Loose wires and four air hoses, 15 mm as a bundle, pass down through the middle of a robot's waist, and they must not touch the reducer's input shaft, which spins at up to 5000 rpm round them. This part shields them. It belongs to the turning shoulder, whose floor is the datum: a Ø45 seat round a Ø29 hole 4.5 mm deep, with two M3 threads on a 36 mm circle. The spinning shaft lies below, from 6 to 57 mm under the floor, and its bore is also Ø29. The wires twist by up to 240° each way and are greased. We build 1000 robots a year.

The tube has to stay off a fast shaft with little room, and be kind to moving wires. Acetal slides well against their insulation and does little harm if the shaft ever brushes it. It is turned from rod.

The outside is 28.2 mm, which leaves 0.4 mm all round in the shaft. So small a gap needs good centring, and the top 4 mm is therefore a spigot of 28.9 mm that fits the floor's hole and ends 2 mm above the shaft. The bore is 25 mm, two thirds more than the bundle, with a 1.6 mm wall.

The tube reaches 63 mm down, 6 mm past the shaft's end, so the wires leave it clear of the rotating edge. Both mouths are chamfered, 1.5 mm above and 0.8 mm below. A collar, Ø44 and 2 mm thick, lies on the seat and takes the two M3 screws.

CAD program (build123d, mm):

```python
"""Waist guide tube."""

import math
from collections import namedtuple
from build123d import *

def polar(radius, angle, centre=(0, 0)):
    return centre[0] + radius * math.cos(math.radians(angle)), centre[1] + radius * math.sin(math.radians(angle))


def ring(pcd, count, first=0, centre=(0, 0)):
    return [polar(pcd / 2, first + 360 * k / count, centre) for k in range(count)]


def on_z(z, spots):
    return [(x, y, z) for x, y in spots]


Cut = namedtuple("Cut", "kind spots up d depth")
UP = (0, 0, 1)
PITCH = {2.5: 0.45, 3: 0.5, 4: 0.7, 5: 0.8, 6: 1.0, 8: 1.0}  # coarse threads, but M8 is fine
CLEAR = {2.5: 2.9, 3: 3.4, 4: 4.5, 5: 5.5, 6: 6.6}
SINK_HEAD = 2.24  # ISO 10642 head, in screw diameters
LEAD_IN = 0.5
Hollow = namedtuple("Hollow", "size flange_d body_d flange length flange_pilot body_pilot flange_pcd flange_screw body_pcd body_screw shaft bore bearing grams")
HOLLOW_25 = Hollow(25, 110, 86, 12, 25, 72, 56, 98, 5, 72, 4, 35, 29, (35, 44, 5), 1400)
J1_PULLEY = 104
SHOULDER_FLOOR = 161
TUBE_COLLAR, COLLAR_T, TUBE_SCREWS = 44, 2, 36  # the waist guide tube's collar


def remove(solids):
    add(solids, mode=Mode.SUBTRACT)


def chamfered(section):
    """A half section of corners (diameter, z) or (diameter, z, chamfer) as points (radius, z)."""
    corners = [Vector(c[0] / 2, c[1]) for c in section]
    points = []
    for k, corner in enumerate(corners):
        neighbours = (corners[k - 1], corners[(k + 1) % len(corners)])
        points += [corner + (n - corner).normalized() * section[k][2] for n in neighbours] if len(section[k]) > 2 else [corner]
    return [(p.X, p.Y) for p in points]


def turned(section):
    return Solid.revolve(Face(Wire.make_polygon([(r, 0, z) for r, z in chamfered(section)])), 360, Axis.Z)


def cut_section(cut):
    d, depth = cut.d, cut.depth
    if cut.kind == "face":
        return [(0, depth), (d, depth), (d, 0), (0, 0)]
    if cut.kind == "tap":
        core, end = d - PITCH[d], depth + 3 * PITCH[d]
        return [(0, 0), (d, 0), (d, -depth), (core, -depth), (core, -end), (0, -end)]
    if cut.kind == "ream":
        return [(0, 0), (d + 0.6, 0), (d, -0.3), (d, -depth), (d - 0.2, -depth), (d - 0.2, -depth - 0.7), (0, -depth - 0.7)]
    if cut.kind == "seat":
        return [(0, 0), (d + 2 * LEAD_IN, 0), (d, -LEAD_IN), (d, -depth), (0, -depth)]
    if cut.kind == "sink":
        return [(0, 0), (SINK_HEAD * d, 0), (CLEAR[d], (CLEAR[d] - SINK_HEAD * d) / 2), (CLEAR[d], -depth), (0, -depth)]
    return [(0, 0), (d, 0), (d, -depth), (0, -depth - 0.3 * d * (cut.kind == "blind drill"))]


def machine(cuts):
    """Takes a table of round features out of the part being built."""
    for cut in cuts.values():
        tool = turned(cut_section(cut))
        remove([Plane(at, z_dir=cut.up) * tool for at in cut.spots])


WAIST_BORE, WAIST_TUBE_END = 25, J1_PULLEY - 6 - SHOULDER_FLOOR
WAIST_TUBE_D, TUBE_SPIGOT, TUBE_SPIGOT_H = HOLLOW_25.bore - 0.8, HOLLOW_25.bore - 0.1, 4  # a spigot in the shoulder's floor centres the tube in the J1 input shaft
WAIST_TUBE = [(WAIST_BORE, WAIST_TUBE_END, 0.8), (WAIST_TUBE_D, WAIST_TUBE_END, 0.3), (WAIST_TUBE_D, -TUBE_SPIGOT_H), (TUBE_SPIGOT, LEAD_IN - TUBE_SPIGOT_H), (TUBE_SPIGOT, 0),
              (TUBE_COLLAR, 0), (TUBE_COLLAR, COLLAR_T, 0.5), (WAIST_BORE, COLLAR_T, 1.5)]
WAIST_TUBE_CUTS = {"screws": Cut("drill", on_z(COLLAR_T, ring(TUBE_SCREWS, 2, 90)), UP, CLEAR[3], COLLAR_T + 0.5)}
section = WAIST_TUBE
cuts = WAIST_TUBE_CUTS

with BuildPart() as part:
    with BuildSketch(Plane.XZ):
        Polygon(*chamfered(section), align=None)
    revolve(axis=Axis.Z)
    machine(cuts or {})

result = part.part
```
